Belt drives sit low on both flanks of a floor-cleaning machine, and each side needs a removable cover over them. Measure from the rear axle, the machine's centreline and the floor. The opening runs from 160 to 532 ahead of the axle, where the front apron follows 6 mm on. Above it is a plastic tank with its edge at 320 height, whose side curves gently from 470 to 457 off the centreline; its skirt elsewhere ends at 170.

Brackets with M5 threads stand 182 and 512 ahead, each threaded at heights 202 and 284. The belt guard reaches 452 off the centreline, as far forward as 489. Only staff with a key should open it. It meets splashes and knocks from trolleys, and 600 are wanted a year.

One pressing for each hand would be wasteful at this number, so the cover is made to fit both sides. It is 146 mm high, from 170 to 316, and its holes at 202 and 284 lie equally far from mid-height. Turned over, the right door becomes the left.

I cut it by laser from 3 mm S235, roll it to the tank's curve and paint it. Steel of that thickness takes a trolley's knock better than a thin plastic panel. The curve is nearly flat, two straight runs joined by a 1,500 mm radius, and it brings the outside flush with the tank. The inside stays about 6 mm off the belt guard at the tightest place.

A 4 mm gap under the tank's edge lets the door come straight off. Four 5.5 mm holes take hex-socket screws, so it opens only with a hex key.

The part in OpenSCAD (millimetres):

```openscad
// Side door, drawn as the right one. x runs from the centreline, z from the floor, and y ahead from a point 330 mm behind the rear axle.

$fn = 96;

CLEAR_5 = 5.5;  // clearance hole, ISO 273 medium
HEM_Z = 170;
SILL_Z = 320;
SKIRT_T = 3;
SKIRT_GAP = 4;
BRACKET_DROPS = [36, 118];
DOOR_LINE = [[469, 490], [468, 725], [456, 862]];
DOOR_BEND_R = 1500;
DOOR_BRACKETS = [22, 352];  // along the line
BEND_STEPS = 24;

// The middle line: a straight run, a bend and another straight run
before = DOOR_LINE[1] - DOOR_LINE[0];
after = DOOR_LINE[2] - DOOR_LINE[1];
start_angle = atan2(before.y, before.x);
turn = atan2(after.y, after.x) - start_angle;
reach = DOOR_BEND_R * tan(turn / 2);
run = norm(before) - reach;
bend = PI * DOOR_BEND_R * turn / 180;
line_length = run + bend + norm(after) - reach;

function way(angle) = [cos(angle), sin(angle)];

bend_centre = DOOR_LINE[0] + run * way(start_angle)
    + DOOR_BEND_R * way(start_angle + 90);

// How much of the bend lies behind a point so far along the line
function bent_length(distance) = min(max(distance - run, 0), bend);

function heading(distance) = start_angle + turn * bent_length(distance) / bend;

// A point so far along the middle line, and so far outside it
function along(distance, out = 0) =
    bend_centre
    + (DOOR_BEND_R + out) * way(heading(distance) - 90)
    + (distance - run - bent_length(distance)) * way(heading(distance));

// Sheet along the middle line
module bent(thickness, width) {
    stations = concat(
        [0],
        [for (k = [0 : BEND_STEPS]) run + bend * k / BEND_STEPS],
        [line_length]
    );
    last = len(stations) - 1;
    linear_extrude(width)
        polygon(concat(
            [for (s = stations) along(s, thickness / 2)],
            [for (k = [last : -1 : 0]) along(stations[k], -thickness / 2)]
        ));
}

module skirt_holes() {
    for (s = DOOR_BRACKETS, drop = BRACKET_DROPS) {
        point = along(s, SKIRT_T / 2);
        translate([point.x, point.y, SILL_Z - drop])
            rotate([0, 90, heading(s) - 90])
                translate([0, 0, -5])
                    cylinder(d = CLEAR_5, h = 6);
    }
}

difference() {
    translate([0, 0, HEM_Z])
        bent(SKIRT_T, SILL_Z - SKIRT_GAP - HEM_Z);
    skirt_holes();
}
```
